This top shell closes a 575 × 310 mm radio-controlled bait boat, outdoors in all weathers; 4,000 a year. With x aft from the bow and z up from the ground, it seals on a 3 mm cord over a hull tongue at z 171.7, 11.6 mm inside the edge. It stands on the hull's flange at z 164.5, through which 24 tapping screws, 2.9 × 9.5 mm, come up 6.3 mm inside the edge. A 3 kg hopper, 187 × 172 mm from x 370 and down to z 110, swings about x 542, z 203; its hinge (4.6 N m; M3 at x 511/533, y ±25) and dampers (M3 at x 511/528, y ±65) sit at z 191. Other neighbours: 8 mm handle (x 343, y ±67, 70 N); M10 latch bush (x 346, z 221) and latch screws (x 324/337, y ±20); lid and 140 mm hatch at x 246, with M4 screws on a 91 mm radius; aerial sockets, 6.35 mm (x 316, y ±66); 9 mm lamps (x 153, y ±73.5, z 232; x 561, y ±95, z 189).

So many seats on one watertight skin call for injection moulding, and 4,000 a year carries the tool. I use ABS with a 2 mm wall. Slides form the lamp seats and the latch bush's hole.

Two ribs under the rim make a 3.8 mm groove for the cord. The cord is 2.3 mm high when the tongue has pressed it. Rim screws enter blind bosses from below, outside the seal.

The hopper hangs in a closed well with 2 mm of side clearance and a floor at z 107, so spilled water stays out of the hull. The hinge's torque would bend a bare 2 mm sill. A grid of ribs 13 mm deep therefore runs under it, tied into the well's walls, with a boss at each screw.

The handle's sockets and screw holes are slots, 1 mm longer across the boat, to take up scatter in the bent bar. Hollow stepped feet raise its seats to z 261. The hatch has a raised collar for the lid's seal.

The model, in build123d:

```python
"""Deck."""

import functools
import math
from build123d import *

LENGTH, BEAM, HEIGHT = 575, 310, 250
KEEL_Z = 54  # the drives hang below the keel, so that they stay under water when the bait has gone
TOP_Z = KEEL_Z + HEIGHT
WALL = 2
DRAFT = 2
BOSS_D, PILOT_D, CLEAR_D = 6.2, 2.3, 3.4  # for 2.9 thread-forming screws and M3
FIN_T, FIN_DRAFT = 1.1, 0.6  # inner ribs, at their free edge
ROOT_R = WALL / 2
RIM_LINE = ((0, 0), (34, 84), (82, 156), (189, 165), (374, 157), (LENGTH, 145))
TIER1_FOOT = ((31, 0), (52, 92), (109, 122), (206, 144), (376, 126), (562, 120))
TIER1_TOP = ((66, 0), (88, 88), (139, 115), (229, 118), (387, 117), (560, 112))
TIER2_FOOT = ((86, 0), (111, 60), (156, 108), (241, 103), (392, 102), (559, 98))
TIER2_TOP = ((104, 0), (127, 55), (171, 87), (252, 84), (397, 88), (556, 86))
STEM_ROUND, CORNER_ROUND = 4, 7
SKIRT_Z, RIM_EDGE_Z, RIM_Z, TIER1_Z, TIER2_Z, DECK_Z = 161, 173, 176, 217, 219, 246
RIM_SLOPE = 9.5
FOREDECK = ((84, 221), (150, 242), (205, 247.5))  # the arc that runs the upper tier down to a wedge
FLANGE_Z = 162.2
FLANGE_T = 2.3
GROOVE_W = 3.8
SEAL_INSET = 11.6
SCREW_INSET = 6.3
RIB_T, RIB_H, GROOVE_Z = 1.4, 3.5, RIM_Z - WALL
SIDE_SCREWS, STERN_SCREWS_Y = 10, (-100, -38, 38, 100)
LID_X = 246
HATCH_R, COLLAR_T, HATCH_GROOVE_Z = 70.5, 2.4, 262
SPONGE_H = 2.7
EAR_CIRCLE_R = 91
EAR_ANGLES = (60, 180, 300)
POST_Z = 260
POST_D = 9
HANDLE_X = 343
HANDLE_Y = 67
HANDLE_D = 8
HANDLE_Z = 261
HANDLE_FOOT = ((23, 256), (16, 265))  # diameter and top of each step
HANDLE_FLOAT = 1  # its sockets and screw holes are this much longer across the boat, for the scatter of the bent bar's span
ANTENNA_X = 316
ANTENNA_Y = 66
ANTENNA_PAD_Z = 248
ANTENNA_HOLE_D = 6.5
LAMP_POD_X, LAMP_POD_Y, LAMP_POD_Z, LAMP_POD_R = 153, 68, 233, 12.5
BOW_LAMP, STERN_LAMP = (153.2, 73.5, 232), (560.9, 95, 189)
LAMP_D = 9
LAMP_FLANGE_D = 12.5
BEZEL_H = 4.5
HOPPER_FRONT = 370
HOPPER_Y = 86
HOPPER_TOP = 252
HOPPER_CORNER = 9
HOPPER_FLOOR, RAMP_ANGLE, LEDGE_X, LEDGE_Z = 110, 65, (503, 539), 215  # deep enough for 2.6 litres, which is 3 kg of wet groundbait
COAMING_Z, COAMING_X = 233, 372
COAMING_FALL = 3  # the roof under the coaming falls aft, so that it stays wide enough to be rounded
WELL_GAP, WELL_FLOOR, SILL_Z = 2, HOPPER_FLOOR - 3, 191  # the well follows the hopper; aft of it the hinge stands on a sill
SILL_RIBS_X, SILL_RIB_H, SILL_BOSS_D = (511, 533, 554), 13, 7.5  # a grid under the sill carries the hinge's springs
HINGE_X = 542
HINGE_Z = 203
LEDGE_SCREWS_X, BASE_SCREW_Y, DAMPER_Y = (511, 528), 25, 65
HINGE_SCREWS, HOPPER_SCREWS, DAMPER_SCREWS = ([(x, way * y) for way in (-1, 1) for x in xs] for xs, y in ((SILL_RIBS_X[:2], BASE_SCREW_Y), (LEDGE_SCREWS_X, 14), (LEDGE_SCREWS_X, DAMPER_Y)))
LATCH_Z = 221
LATCH_BUSH_D = 10
NICHE_X = 346
NICHE_W = 27
NICHE_Z = 191
LATCH_NUT = 16
SOLENOID_SIZE = (45, 30, 26)
LATCH_PLATE_Z, LATCH_PLATE_T, NUT_SEAT_X = LATCH_Z + SOLENOID_SIZE[2] / 2, 2, NICHE_X - 0.2
LATCH_SCREWS = [(x, y) for x in (324, 337) for y in (-20, 20)]


def tan(degrees):
    return math.tan(math.radians(degrees))


def polar(r, degrees):
    return r * math.cos(math.radians(degrees)), r * math.sin(math.radians(degrees))


def both(x, y, *z):
    """A place to port and its twin to starboard."""
    return [(x, -y, *z), (x, y, *z)]


def moved(spots, x):
    return [(x + u, v) for u, v in spots]


def pegs(spots, d, z0, z1, draft=0.0):
    """Upright bosses or core pins: d across at z0, opening out toward z1 by the draft."""
    up, far = (0, 0, 1 if z1 > z0 else -1), d / 2 + abs(z1 - z0) * tan(draft)
    planes = [Plane((x, y, z0), z_dir=up) for x, y in spots]
    return [Solid.make_cone(d / 2, far, abs(z1 - z0), p) if draft else Solid.make_cylinder(d / 2, abs(z1 - z0), p) for p in planes]


def fin(length, z0, z1, rake=FIN_DRAFT):
    """A drafted rib along x, about the origin: length long at its free edge z0, with its ends raked out toward z1."""
    with BuildPart() as part:
        for z in (z0, z1):
            with BuildSketch(Plane.XY.offset(z)):
                Rectangle(length + 2 * abs(z - z0) * tan(rake), FIN_T + 2 * abs(z - z0) * tan(FIN_DRAFT))
        loft(ruled=True)
    return part.part


def rod(d, start, end):
    way = Vector(end) - Vector(start)
    return Solid.make_cylinder(d / 2, way.length, Plane(start, z_dir=way))


def turned(profile):
    """A solid of revolution about z, from the (r, z) corners of its half section."""
    with BuildPart() as part:
        with BuildSketch(Plane.XZ):
            Polygon(*profile, align=None)
        revolve(axis=Axis.Z)
    return part.part


def across(profile, reach=BEAM):
    """A side profile of (x, z) corners, drawn out across the boat."""
    with BuildPart() as part:
        with BuildSketch(Plane.XZ):
            Polygon(*profile, align=None)
        extrude(amount=reach / 2, both=True)
    return part.part


def tub(x0, x1, half_width, radius, z0, z1, draft, floor_radius=0.0):
    """A drafted block with round corners, of the given plan at z0 and opening out toward z1."""
    with BuildPart() as part:
        with BuildSketch(Plane.XY.offset(z0)):
            with Locations(((x0 + x1) / 2, 0)):
                RectangleRounded(x1 - x0, 2 * half_width, radius)
        block = extrude(amount=z1 - z0, mode=Mode.PRIVATE)
        sides = [f for f in block.faces() if abs(f.normal_at().Z) < 0.5]
        add(block.solid().draft(sides, Plane((0, 0, z0), z_dir=(0, 0, z0 - z1)), draft))
        if floor_radius:
            fillet(part.edges().group_by(Axis.Z)[0 if z1 > z0 else -1], floor_radius)
    return part.part


def sharp_edges(solid, way):
    """The edges at which a solid's faces meet at more than 30 degrees: its outside corners (way 1) or its inside corners (-1)."""
    sides = {}
    for face in solid.faces():
        for edge in face.edges():
            sides.setdefault(edge, []).append((face.normal_at(edge @ 0.5), edge % 0.5))
    return [edge for edge, ((normal, along), *others) in sides.items() if others and way * normal.cross(others[0][0]).dot(along) > 0.5]


def inset(line, d):
    """The line that runs d inside another."""
    ring = [Vector(x, y) for x, y in ((line[1][0], -line[1][1]), *line, (line[-1][0], -line[-1][1]))]
    normals = [Vector((b - a).Y, -(b - a).X).normalized() for a, b in zip(ring, ring[1:])]
    return tuple(tuple(p + (m + n) * (d / (1 + m.dot(n))))[:2] for p, m, n in zip(ring[1:], normals, normals[1:]))


def spans(z, line):
    """Control points of the six curves of a level: stem, side, corner, stern, corner, side."""
    q = [Vector(x, y, z) for x, y in line]
    first = q[0] + (q[1] - q[0]).normalized() * STEM_ROUND
    last = q[-1] + (q[-2] - q[-1]).normalized() * CORNER_ROUND
    stern = q[-1] - Vector(0, min(CORNER_ROUND, q[-1].Y * 0.6), 0)
    port = lambda points: [Vector(p.X, -p.Y, p.Z) for p in reversed(points)]
    side, corner = [first, *q[1:-1], last], [last, q[-1], stern]
    return [[*port([first]), q[0], first], side, corner, [stern, *port([stern])], port(corner), port(side)]


def outline(z, line):
    return Wire([Edge.make_bezier(*points) for points in spans(z, line)])


def lofted(levels):
    """A solid lofted through levels (z, line, blend): straight from one to the next, and rounded over blend to each side of a level."""
    nets = [spans(z, line) for z, line, _ in levels]

    def toward(k, j):
        (z, line, blend), (other_z, other, _) = levels[k], levels[j]
        t = min(blend / math.hypot(other[4][1] - line[4][1], other_z - z), 0.48)
        return [[p + (q - p) * t for p, q in zip(a, b)] for a, b in zip(nets[k], nets[j])]

    bands = [(toward(k, k + 1), toward(k + 1, k)) for k in range(len(levels) - 1)]
    bands += [(toward(k, k - 1), nets[k], toward(k, k + 1)) for k, level in enumerate(levels) if level[2]]
    faces = [Face.make_bezier_surface([[tuple(p) for p in row] for row in rows]) for band in bands for rows in zip(*band)]
    return Solid(Shell(faces + [Face(outline(z, line)) for z, line, _ in (levels[0], levels[-1])]))


def rim(z, d, blend=0):
    """A level that lies d inside the deck's edge."""
    return z, inset(RIM_LINE, d), blend


@functools.cache
def rim_screws():
    """Place and outward heading of each rim screw."""
    line = inset(RIM_LINE, SCREW_INSET)
    side = Edge.make_bezier(*spans(0, line)[1])
    spots = [(side @ t, side % t) for t in (0.035 + 0.91 * k / (SIDE_SCREWS - 1) for k in range(SIDE_SCREWS))]
    spots = [(round(p.X, 1), way * round(p.Y, 1), way * (math.degrees(math.atan2(t.Y, t.X)) + 90)) for p, t in spots for way in (-1, 1)]
    return spots + [(LENGTH - SCREW_INSET, y, 0) for y in STERN_SCREWS_Y]


ATHWART = Rot(0, 0, 90)
EARS = [polar(EAR_CIRCLE_R, a) for a in EAR_ANGLES]


def lamp_pods(depth):
    """The two ridges that carry the bow lamps and run out in the side of the upper tier."""
    r, foot = LAMP_POD_R - depth, TIER1_Z - 6 - depth
    with BuildPart() as pods:
        with BuildSketch(Plane.YZ.offset(LAMP_POD_X - 5)):
            with BuildLine():
                shoulder = CenterArc((LAMP_POD_Y, LAMP_POD_Z), r, 17, 146)
                spread = ((shoulder @ 0).Y - foot) * tan(17)
                Polyline(shoulder @ 1, ((shoulder @ 1).X - spread, foot), ((shoulder @ 0).X + spread, foot), shoulder @ 0)
            make_face()
        extrude(amount=115, dir=(1, -0.02, -0.02))
        split(bisect_by=Plane((LAMP_POD_X + depth, 0, LAMP_POD_Z), z_dir=(1, 0, -tan(DRAFT))))
        mirror(about=Plane.XZ)
    return pods.part


def bucket(grow, floor, shelf, shelf_r, tail):
    """The hopper's shape, grown all round. Its front is an arc about the hinge, so that it swings out of the well;
    from the floor a ramp rises to the height shelf, where the corners (x, z) of the tail go on."""
    top, slope = HOPPER_TOP + 5, math.radians(DRAFT)
    front = lambda z: HOPPER_FRONT + (HOPPER_TOP - z) * tan(DRAFT)
    ramp = lambda z: (LEDGE_X[0] - (LEDGE_Z - z) / tan(RAMP_ANGLE), z)
    side = lambda z: HOPPER_Y + grow - (HOPPER_TOP - z) * tan(DRAFT)
    swing = (HINGE_X - front(HINGE_Z)) * math.cos(slope)
    knee, toe = (HINGE_X - swing * math.cos(slope), HINGE_Z - swing * math.sin(slope)), (HINGE_X - math.sqrt(swing ** 2 - (HINGE_Z - floor) ** 2), floor)
    with BuildPart() as form:
        with BuildSketch(Plane.XZ) as profile:
            with BuildLine():
                Polyline(toe, ramp(floor), ramp(shelf), *tail, (front(tail[-1][1]), tail[-1][1]), knee)
                TangentArc(knee, toe, tangent=(tan(DRAFT), -1))
            make_face()
            for corner, radius in ((toe, HOPPER_CORNER + 3), (ramp(floor), HOPPER_CORNER + 3), (ramp(shelf), shelf_r), (tail[0], HOPPER_CORNER + 3)):
                fillet(profile.vertices().sort_by_distance((*corner, 0))[0], radius)
            if grow:
                offset(amount=grow, kind=Kind.INTERSECTION)
        extrude(amount=HOPPER_Y + 10, both=True)
        with BuildSketch(Plane.YZ):
            Polygon((-side(floor - 10), floor - 10), (side(floor - 10), floor - 10), (side(top), top), (-side(top), top), align=None)
        extrude(amount=2 * LENGTH, mode=Mode.INTERSECT)
        fillet([e for e in form.edges() if abs(e.center().Y) > HOPPER_Y / 2 and e.center().Z < top - 1], HOPPER_CORNER + grow)
    return form.part


@functools.cache
def pocket(depth):
    """The hopper's pocket in the deck, with the sill that runs out at the stern."""
    return bucket(WELL_GAP + depth, WELL_FLOOR + WELL_GAP, SILL_Z + WELL_GAP, 7, [(LENGTH + 40, SILL_Z + WELL_GAP), (LENGTH + 40, TOP_Z)])


def well(depth):
    """What the hopper's well takes out of the deck: the pocket, the lowered coaming and the niche for the strike."""
    step = COAMING_X - 0.4 * depth, COAMING_Z - depth
    return [pocket(depth),
            across([step, (LENGTH + 40, step[1] - COAMING_FALL * depth / WALL), (LENGTH + 40, step[1] + 26), (step[0] - 24, step[1] + 26)]),
            tub(NICHE_X + (LATCH_Z - NICHE_Z) * tan(1) - depth, HOPPER_FRONT + 10, NICHE_W / 2 + depth, 2 + depth, NICHE_Z - depth, HOPPER_TOP, 1, 1 + depth)]


@functools.cache
def deck_form(depth):
    """The deck as a solid, depth under its outer face. The room inside it has the two ribs of the rim seal's groove."""
    outer, inner, low = SEAL_INSET - GROOVE_W / 2, SEAL_INSET + GROOVE_W / 2, GROOVE_Z - RIB_H
    levels = [rim(SKIRT_Z - 2 * depth, 0.95 * depth), rim(RIM_EDGE_Z - depth, 0.4 + depth, 2.5 - depth / 2)]
    if depth == WALL:
        levels += [rim(GROOVE_Z - 0.7, outer - RIB_T), rim(low, outer - RIB_T + 0.1), rim(low, outer - 0.1), rim(GROOVE_Z, outer),
                   rim(GROOVE_Z, inner), rim(low, inner + 0.1), rim(low, inner + RIB_T - 0.1), rim(GROOVE_Z, inner + RIB_T)]
    else:
        levels += [rim(RIM_Z - depth, RIM_SLOPE + depth / 4, 3 - depth)]
    levels += [(z - depth, inset(line, depth + d), blend) for z, line, d, blend in (
        (RIM_Z, TIER1_FOOT, 0, 2), (TIER1_Z, TIER1_TOP, 0, 4.5 - depth / 2), (TIER2_Z, TIER2_FOOT, 0, 2), (DECK_Z, TIER2_TOP, 0, 3), (DECK_Z, TIER2_TOP, 8, 0))]
    with BuildPart() as form:
        add(lofted(levels))
        with BuildSketch(Plane.XZ):
            with BuildLine():
                arc = ThreePointArc(*[(x + depth / 4, z - depth) for x, z in FOREDECK])
                Polyline(arc @ 1, ((arc @ 1).X, TOP_Z), ((arc @ 0).X, TOP_Z), arc @ 0)
            make_face()
        extrude(amount=BEAM / 2, both=True, mode=Mode.SUBTRACT)
        fillet(form.faces().filter_by(GeomType.CYLINDER)[0].edges(), 3 - depth / 2)
        add(lamp_pods(depth))
        for cut in well(depth):
            add(cut, mode=Mode.SUBTRACT)
        if depth == WALL:
            fillet([e for e in sharp_edges(form.part, 1) if e.center().Z > RIM_Z], ROOT_R)  # where lamp pods, niche, coaming and sill meet the skin
        (d0, z0), (d1, z1) = HANDLE_FOOT
        roof = z1 - (z1 - HANDLE_Z + 2.5) * depth / WALL
        with Locations(*both(HANDLE_X, HANDLE_Y)):
            add(turned([(0, DECK_Z - 5), (d0 / 2 + 0.6 - depth, DECK_Z - 5), (d0 / 2 - depth, z0 - 1 - depth), (d0 / 2 - 1 - depth, z0 - depth), (d1 / 2 + 0.3 - depth, z0 - depth),
                        (d1 / 2 - depth, roof - 0.8), (d1 / 2 - 0.8 - depth + depth / 4, roof), (0, roof)]))
        if not depth:
            fillet([e for e in sharp_edges(form.part, -1) if e.geom_type == GeomType.CIRCLE and abs(e.arc_center.X - HANDLE_X) < 1], ROOT_R)
    return form.part


def lamp_seats(out):
    """The four lamps' holes with their spot faces, from out in front of each."""
    return [rod(LAMP_FLANGE_D + 0.3, (x + way * out, y, z), (x, y, z)) + rod(LAMP_D + 0.1, (x, y, z), (x - way * 3, y, z))
            for way, lamp in ((-1, BOW_LAMP), (1, STERN_LAMP)) for x, y, z in both(*lamp)]


def latch_hole(out):
    """The latch bush's hole, with a spot face for its nut."""
    seat = (NUT_SEAT_X, 0, LATCH_Z)
    return rod(LATCH_BUSH_D + 0.1, (NICHE_X - 3, 0, LATCH_Z), seat) + rod(LATCH_NUT + 3, seat, (NICHE_X + out, 0, LATCH_Z))


def handle_slots(d, depth):
    """A slot d wide in each of the handle's feet, from its seat up or down by depth."""
    with BuildPart() as slots:
        with BuildSketch(Plane.XY.offset(HANDLE_Z)):
            with Locations(*both(HANDLE_X, HANDLE_Y)):
                SlotCenterToCenter(HANDLE_FLOAT, d, rotation=90)
        extrude(amount=depth, taper=-1)
    return slots.solids()


def deck_sockets():
    """The blind holes that open upward, for the handle's ends."""
    return handle_slots(HANDLE_D + 0.2, 5)


SILL_RIB_Z = SILL_Z - WALL - SILL_RIB_H


def sill_ribs():
    """The grid under the sill, tied into the well's ramp and walls, with a boss for each of the hinge's screws."""
    top, x0, x1 = SILL_Z + 3, LEDGE_X[0] - 30, SILL_RIBS_X[-1]
    with BuildPart() as grid:
        with Locations(*[((x0 + x1) / 2, way * y) for way in (-1, 1) for y in (BASE_SCREW_Y, DAMPER_Y)]):
            add(fin(x1 - x0, SILL_RIB_Z, top))
        with Locations(*[Pos(x, 0) * ATHWART for x in SILL_RIBS_X]):
            add(fin(2 * HOPPER_Y - 3 * WALL, SILL_RIB_Z, top))
        add(pegs(HINGE_SCREWS + DAMPER_SCREWS, SILL_BOSS_D, SILL_RIB_Z, SILL_Z - 1, FIN_DRAFT))
        add(pocket(WALL / 4), mode=Mode.SUBTRACT)
    return grid.part


def sill_holes():
    return pegs(HINGE_SCREWS + DAMPER_SCREWS, CLEAR_D - 0.2, SILL_Z, SILL_RIB_Z, FIN_DRAFT)


@functools.cache
def make_deck():
    under, flange_top = DECK_Z - WALL, FLANGE_Z + FLANGE_T
    screws, posts = [(x, y) for x, y, _ in rim_screws()], moved(EARS, LID_X)
    with BuildPart() as deck:
        add(deck_form(0))
        add(pegs([(LID_X, 0)], 2 * (HATCH_R + COLLAR_T), HATCH_GROOVE_Z - SPONGE_H, DECK_Z - 4, 1))
        fillet(deck.edges(Select.NEW), ROOT_R)
        add(pegs(posts, POST_D, POST_Z, DECK_Z - 9, 1) + pegs(both(ANTENNA_X, ANTENNA_Y), 14, ANTENNA_PAD_Z, DECK_Z - 1, 10))
        add(deck_form(WALL), mode=Mode.SUBTRACT)
        add(split(pocket(WALL) - pocket(0), Plane.XY.offset(SKIRT_Z), Keep.BOTTOM, mode=Mode.PRIVATE))  # the well goes on down into the hull, and is tipped dry ashore
        add(pegs([(LID_X, 0)], 2 * HATCH_R, HATCH_GROOVE_Z, DECK_Z - 5, -0.7), mode=Mode.SUBTRACT)
        # blind bosses for rim and latch
        add(pegs(screws, BOSS_D - 0.2, flange_top, RIM_EDGE_Z + 0.5, 1) + pegs(LATCH_SCREWS, BOSS_D, LATCH_PLATE_Z + LATCH_PLATE_T, under + 1, 1))
        add(sill_ribs())
        with Locations(*[Pos(x, y) * Rot(0, 0, heading) for x, y, heading in rim_screws()]):
            add(tub(2, SCREW_INSET - 1.3, 0.6, 0.2, flange_top + 0.5, RIM_EDGE_Z - 0.8, 1))
        add(pegs(screws, PILOT_D, flange_top, flange_top + 8) + deck_sockets() + sill_holes() + pegs(LATCH_SCREWS, PILOT_D, LATCH_PLATE_Z, under + 0.2), mode=Mode.SUBTRACT)
        # seats for the M4 inserts, and holes for the handle's screws, the SMA sockets, the lamps and the latch bush
        add(pegs(posts, 5, POST_Z, POST_Z - 6) + [pegs([(x, y)], 4.3, DECK_Z + (0.5 if x > LID_X else -2.5), POST_Z - 6, 1)[0] for x, y in posts], mode=Mode.SUBTRACT)
        add(handle_slots(5.3, -4) + pegs(both(ANTENNA_X, ANTENNA_Y), ANTENNA_HOLE_D, under - 1, ANTENNA_PAD_Z), mode=Mode.SUBTRACT)
        add(lamp_seats(BEZEL_H) + [latch_hole(1)], mode=Mode.SUBTRACT)
    return deck.part


result = make_deck()
```
